Needed 40,000 times a year, this is the main body of the hinged lid over a pool robot's filter. With x from the middle, y toward the tail and z from the floor, it closes on a band at z = 176 and on a front shell at a plane through y = -64, z = 176 that leans 10 degrees forward going up; two hinge arms bolt on from below at z = 234 with 4.2 mm screws at (±99, 123) and (±99, 133.5), their heels reaching y = 161, while a water duct, 86 mm wide at y = -65 and 106 mm at y = 134, comes up from a flange at z = 232 and is screwed through the lid to a cover and a grille at (±60, -45), (±63, 70) and (±62, 108). Ahead of y = -59 that flange also carries a latch, whose posts, webs and springs stand up past the deck within x = ±62. On each side a sponge strip, 2.2 mm wide and 0.9 mm thick, is glued to the lid's front edge and fills the 0.6 mm gap to the front shell. The open lid may be pushed with 50 N at y = -119; sun, chlorine and trapped air must not harm it.

The lid is a large visible piece in the sun, so it is injection moulded in ASA with 3 mm walls.

Its slopes climb to a brow and then drop to a flat deck at z = 232 to 235. The grille sits inside that brow, the cover lies over it and laps it by 3 to 4 mm, and the duct's flange is screwed against the deck from below, so six screws with 3.9 mm clearance holes hold all four pieces together.

A push on the open lid tips it about the arms' heels: 25 N × 280 mm, over screws 38 and 27.5 mm away, is roughly 120 N on the farther one. The 8.4 mm bosses run up into the outer skin, and a rib at y = 159 gives each heel something to bear on.

Walls across the front close the lid above the front shell, and the sponge strips shut the 0.6 mm left at the seam, so that the pump cannot draw water past the filter there. Two vents, about 2.5 mm across at the skin, are meant to let the air out through the top of the tail, but as drawn they are too narrow. They shrink to about 1 mm where they meet the hollow, some 6 mm below its ridge, and once wet, a film of water across 1 mm can hold back 29 mm of air (4 × 0.072 N/m over 1 mm is 290 Pa). That is all the air above the deck, about 0.3 litre, and it lifts with 3 N a robot that weighs 8 N in water. The vents must move back to y = 154, where they open into the ridge, and be 5 mm wide right through. A film then holds back only 6 mm, so about 3 ml of air stays; it lifts with 0.03 N and does no harm. Ribs 0.6 mm high run up the slopes.

CAD program (FreeCAD, mm):

```python
"""Lid shell."""

import math
from itertools import accumulate
import FreeCAD as App
import Part
from FreeCAD import Vector

SIDES = (1, -1)  # left, right
WALL = 3
DRAFT, FINE = 1.0, 0.55  # the fine draft is for seats, bores and deep ribs
PILOT = {2.9: 2.3, 3.5: 2.8, 4.2: 3.3}  # core holes for the thread-forming screws
CLEAR = {2.9: 3.2, 3.5: 3.9, 4.2: 4.6}
WAIST_Z, SEAT_Z, LID_FLOOR_Z = 176, 220, 232
CREASE_Z, CREASE_RISE = 186.5, 0.025
WAIST = [(x, y, WAIST_Z) for x, y in [(0, -208), (50, -207.5), (96, -204), (134, -194), (157, -177), (170, -148), (173, -90), (170, 0), (165, 90), (158, 148), (136, 184),
                                      (80, 197), (0, 200)]]
SHOULDER = [(0, -175, 220), (42, -175, 220), (80, -173, 220), (111, -167, 220), (129, -155, 220), (141, -132, 221), (146, -85, 225), (139, 0, 233), (130, 88, 242),
            (121, 135, 246), (103, 163, 249), (60, 174, 250), (0, 177, 250)]
BROW = [(0, -140), (33, -140), (62, -138), (86, -134), (99, -125), (106, -110), (108, -78), (101, 0), (93, 85), (87, 118), (72, 139), (42, 148), (0, 151)]
CROWN_Z, CROWN_RISE, CROWN_SAG, CROWN_R = 259, 0.08, 0.00027, 750
RIB_PITCH, RIB_HEIGHT = 5.5, 0.6
SEAM_Y, SEAM_LEAN, SEAM_GAP = -64, 10, 0.6
RAMP_Y = 148
RAMP_Z = 263.4
RAMP_SAG = 0.0014
RAMP_R = 600
ARM_X = 99
ARM_WIDTH = 10
ARM_TOP = 234
ARM_SCREWS = [(ARM_X, 123), (ARM_X, 133.5)]
ARM_HEEL_Y = 159
COVER_SCREWS, GRILLE_SCREW = [(60, -45), (63, 70)], (62, 108)
LID_SCREWS = [*COVER_SCREWS, GRILLE_SCREW]
DUCT_Y = (-65, 134)
DUCT_HALF = (43, 53)
LID_TAB, LID_TAB_AT = (12, 6), (80, -73)
LID_VENTS = [(s * 12, BROW[-1][1] - 1.2) for s in SIDES]  # in the grille's seam, where the ridge is highest


def slope(degrees):
    return math.tan(math.radians(degrees))


def both(points):
    """The points and their mirror images across the middle."""
    return [(s * p[0], *p[1:]) for p in points for s in SIDES]


def room(x, y, z):
    """A box between the given limits."""
    return Part.makeBox(x[1] - x[0], y[1] - y[0], z[1] - z[0], Vector(x[0], y[0], z[0]))


def peg(d, z0, z1, at=(0, 0), draft=DRAFT):
    """A round boss or hole, d across at z0, that narrows toward z1."""
    length = abs(z1 - z0)
    return Part.makeCone(d / 2, d / 2 - length * slope(draft), length, Vector(*at, z0), Vector(0, 0, math.copysign(1, z1 - z0)))


def rod(d, z0, z1, at=(0, 0)):
    return Part.makeCylinder(d / 2, z1 - z0, Vector(*at, z0))


def polygon(points):
    return Part.makePolygon([Vector(*p) for p in points], True)


def plan(points):
    return Part.Face(polygon(points))


def closed(faces):
    """The solid that the faces enclose."""
    skin = Part.makeCompound(faces)
    skin.sewShape()
    return Part.Solid(skin.Shells[0])


def inset(points, by):
    """A convex, counterclockwise outline with its sides moved inward."""
    corners, moved = [Vector(x, y, 0) for x, y in points], []
    for k, p in enumerate(corners):
        a = (p - corners[k - 1]).normalize()
        b = (corners[(k + 1) % len(corners)] - p).normalize()
        m, n = Vector(-a.y, a.x, 0), Vector(-b.y, b.x, 0)
        q = p + (m + n) * (by / (1 + m.dot(n)))
        moved.append((q.x, q.y))
    return moved


def drafted(points, z0, z1, draft=DRAFT):
    """A plan outline, true at z0, drawn toward z1 with draft."""
    a = [(x, y, z0) for x, y in points]
    b = [(x, y, z1) for x, y in inset(points, abs(z1 - z0) * slope(draft))]
    return closed([plan(a), plan(b), *[plan([a[k - 1], a[k], b[k], b[k - 1]]) for k in range(len(a))]])


def block(w, l, z0, z1, at=(0, 0), draft=DRAFT):
    """A pad or pocket, w x l at z0, that narrows toward z1."""
    return drafted([(at[0] + i * w / 2, at[1] + j * l / 2) for i, j in ((-1, -1), (1, -1), (1, 1), (-1, 1))], z0, z1, draft)


def across(profile, x0, x1):
    """A side profile of (y, z) points, drawn from x0 to x1."""
    return plan([(x0, y, z) for y, z in profile]).extrude(Vector(x1 - x0, 0, 0))


def turned(profile):
    """A profile of (r, z) points turned about z."""
    return plan([(r, 0, z) for r, z in profile]).revolve(Vector(0, 0, 0), Vector(0, 0, 1), 360)


def pair(solid):
    return [solid, solid.mirror(Vector(0, 0, 0), Vector(1, 0, 0))]


def pilot(size, z0, z1, at=(0, 0)):
    """The core hole for a thread-forming screw, with its lead-in."""
    way, r = math.copysign(1, z1 - z0), PILOT[size] / 2 + 0.05
    hole = turned([(0, z0), (r + 0.4, z0), (r, z0 + way * 0.6), (r - abs(z1 - z0) * slope(FINE), z1), (0, z1)])
    return hole.translated(Vector(*at, 0))


def knots(half):
    """Distances from the nose to each station, round the left side and back along the right."""
    ring = [*half, *[(-p[0], *p[1:]) for p in half[-2::-1]]]
    return list(accumulate(map(math.dist, ring, ring[1:]), initial=0))


KNOTS, BREAKS = knots(WAIST), [3, 6, 9, 11, 13, 15, 18, 21, 27]


def outline(half):
    """The closed, smooth curve through a half's stations and their mirror images."""
    points = [Vector(*p) for p in half] + [Vector(-x, y, z) for x, y, z in half[-2:0:-1]]
    curve = Part.BSplineCurve()
    curve.interpolate(Points=points, PeriodicFlag=True, Parameters=KNOTS)
    return curve


def stretches(half):
    """The outline as eight curves: nose, corners, sides and tail."""
    curve, edges = outline(half), []
    knot = lambda k: KNOTS[k % 24] + KNOTS[-1] * (k // 24)
    for a, b in zip(BREAKS, BREAKS[1:]):
        piece = curve.copy()
        piece.segment(knot(a), knot(b))
        edges.append(piece.toShape())
    return edges


def skin(halves):
    """Ruled faces from each outline to the next."""
    rings = [stretches(half) for half in halves]
    return [Part.makeRuledSurface(a, b) for low, high in zip(rings, rings[1:]) for a, b in zip(low, high)]


def tangent(half, k):
    if k in (0, len(half) - 1):
        return Vector(1 if k == 0 else -1, 0, 0)
    before, here, after = [Vector(*p) for p in half[k - 1:k + 2]]
    return (after - here).normalize() + (here - before).normalize()


def grown(half, by, z=None):
    """The stations moved outward in plan, and set to a height if one is given."""
    out = [Vector(*p) + Vector(tangent(half, k).y, -tangent(half, k).x, 0).normalize() * by for k, p in enumerate(half)]
    return [(p.x, p.y, p.z if z is None else z) for p in out]


def at_height(low, high, z, rise=0):
    """Where the straight lines from one outline to the next pass a height, which may rise toward the tail."""
    above = lambda p: p[2] - z - rise * p[1]
    points = [Vector(*a) + (Vector(*b) - Vector(*a)) * (above(a) / (above(a) - above(b))) for a, b in zip(low, high)]
    return [(p.x, p.y, p.z) for p in points]


def sunk(halves, wall):
    """Outlines of the surface one wall inside the ruled surface through the given ones."""
    def inside(i, k):
        normals = [tangent(halves[i], k).cross(Vector(*halves[j + 1][k]) - Vector(*halves[j][k])).normalize() for j in (i - 1, i) if 0 <= j < len(halves) - 1]
        p = Vector(*halves[i][k]) - (normals[0] + normals[-1]) * (wall / (1 + normals[0].dot(normals[-1])))
        return (p.x, p.y, p.z)
    return [[inside(i, k) for k in range(len(half))] for i, half in enumerate(halves)]


def smooth_body(halves):
    return closed([*skin(halves), *[Part.Face(Part.Wire(stretches(half))) for half in (halves[0], halves[-1])]])


def ribbed_body(halves, heights, first, last):
    """The ruled body with fine ribs up its slopes, between two distances from the nose along the waist."""
    count, outlines = 2 * round((last - first) / RIB_PITCH), []
    for half, height in zip(halves, heights):
        edge, points = outline(half).toShape(), []
        for k in range(count + 1):
            u = first + (last - first) * k / count
            way = edge.tangentAt(u)
            points.append(edge.valueAt(u) + Vector(way.y, -way.x, 0).normalize() * (height * (k % 2)))
        outlines.append(polygon(points))
    return Part.makeLoft(outlines, True, True)


def crown_z(x, y):
    return CROWN_Z + CROWN_RISE * y - CROWN_SAG * y * y - x * x / (2 * CROWN_R)


def ramp_z(x, y):
    return RAMP_Z - RAMP_SAG * (y - RAMP_Y) ** 2 - x * x / (2 * RAMP_R)


def vault(height, drop, front, rear=170, half=130):
    """All that lies under a surface that is a parabola both ways, lowered by drop."""
    middle = (front + rear) / 2
    arch_x, arch_y = height(0, middle) - height(half, middle), height(0, middle) - (height(0, front) + height(0, rear)) / 2
    poles = [[Vector(x, y, height(x, y) - drop + (x == 0) * arch_x + (y == middle) * arch_y) for x in (-half, 0, half)] for y in (front, middle, rear)]
    surface = Part.BSplineSurface()
    surface.buildFromPolesMultsKnots(poles, (3, 3), (3, 3), (0, 1), (0, 1), False, False, 2, 2)
    return surface.toShape().extrude(Vector(0, 0, -120))


def ramp(drop=0):
    """Under the floor of the outlet's scoop."""
    return vault(ramp_z, drop, 20)


def ahead_of_seam(gap=0):
    y = SEAM_Y + gap
    return across([(y + (WAIST_Z - z) * slope(SEAM_LEAN), z) for z in (100, 320)] + [(-300, 320), (-300, 100)], -300, 300)


LIP = grown(WAIST, -0.4)
CREASE = [(x, y, CREASE_Z + CREASE_RISE * y) for x, y, _ in grown(WAIST, 1.6)]
LID_EDGE = [(x, y, ramp_z(x, y) + 2 - x / 70 if y > 130 else crown_z(x, y) - WALL - 0.6) for x, y in BROW]
LID_FLOOR = [(0.8 * x, 0.93 * y, LID_FLOOR_Z + WALL) for x, y in BROW]


def top_halves(wall=0):
    """Outlines of the lid shell, outside or one wall further in."""
    slopes = [CREASE, SHOULDER, LID_EDGE, LID_FLOOR]
    if wall:
        slopes = sunk(slopes, wall)
        slopes[0] = at_height(slopes[0], slopes[1], CREASE_Z + wall / 2, CREASE_RISE)
    slopes[-1] = [(x, y, LID_FLOOR_Z + WALL - wall) for x, y, _ in slopes[-1]]
    return [grown(slopes[0], 0.25, WAIST_Z - 4) if wall else LIP, *slopes]


def duct_plan(out=0, front=0):
    (y0, y1), (w0, w1) = DUCT_Y, DUCT_HALF
    half = [(w0 + out + (w1 - w0) * (y - y0) / (y1 - y0), y) for y in (y0 - front, y1 + out)]
    return [*half, *[(-x, y) for x, y in half[::-1]]]


def lid_openings():
    """The way for the top duct, and the vents by which the air under the ridge leaves."""
    return [drafted(duct_plan(0.7, 30), LID_FLOOR_Z + 9, LID_FLOOR_Z), *[peg(3.4, 270, 250, at, 4) for at in LID_VENTS]]


def seam_wall():
    """Shuts the lid's front above the front shell, so that the pump draws through the filter."""
    rear = SEAM_Y + (WAIST_Z - SEAT_Z) * slope(SEAM_LEAN) + 2.6
    return block(130, 20, SEAT_Z - 2.5, 250, (66.3 + 65, rear - 10), draft=-FINE)


def make_lid_shell():
    bosses = [peg(8.4, ARM_TOP, 265, at, -FINE).cut(pilot(4.2, ARM_TOP, ARM_TOP + 14, at)) for at in ARM_SCREWS]  # for the hinge arms
    heel = block(ARM_WIDTH, 2.4, ARM_TOP, 265, (ARM_X, ARM_HEEL_Y), draft=-FINE)
    inside = smooth_body(top_halves(WALL)).cut([s for one in (seam_wall(), *bosses, heel) for s in pair(one)])

    shell = ribbed_body(top_halves(), (RIB_HEIGHT, RIB_HEIGHT, RIB_HEIGHT, 0.25, 0.25), 248, KNOTS[-1] - 248)
    shell = shell.cut(ahead_of_seam(SEAM_GAP / 2)).cut(inside)
    shell = shell.fuse(block(*LID_TAB, LID_FLOOR_Z + WALL, LID_FLOOR_Z, LID_TAB_AT)).removeSplitter()  # takes the gate under the cover
    shell = shell.cut(room((-120, 120), (121, 165), (240, 280)).cut(ramp(-0.2)))  # the smooth brow round the grille
    return shell.cut([*lid_openings(), room((-65.8, 65.8), (-90, -58), (LID_FLOOR_Z - 1, LID_FLOOR_Z + 4)),
                      *[rod(CLEAR[3.5], LID_FLOOR_Z - 1, LID_FLOOR_Z + 3, at) for at in both(LID_SCREWS)]])


result = make_lid_shell()
Part.show(result)
```
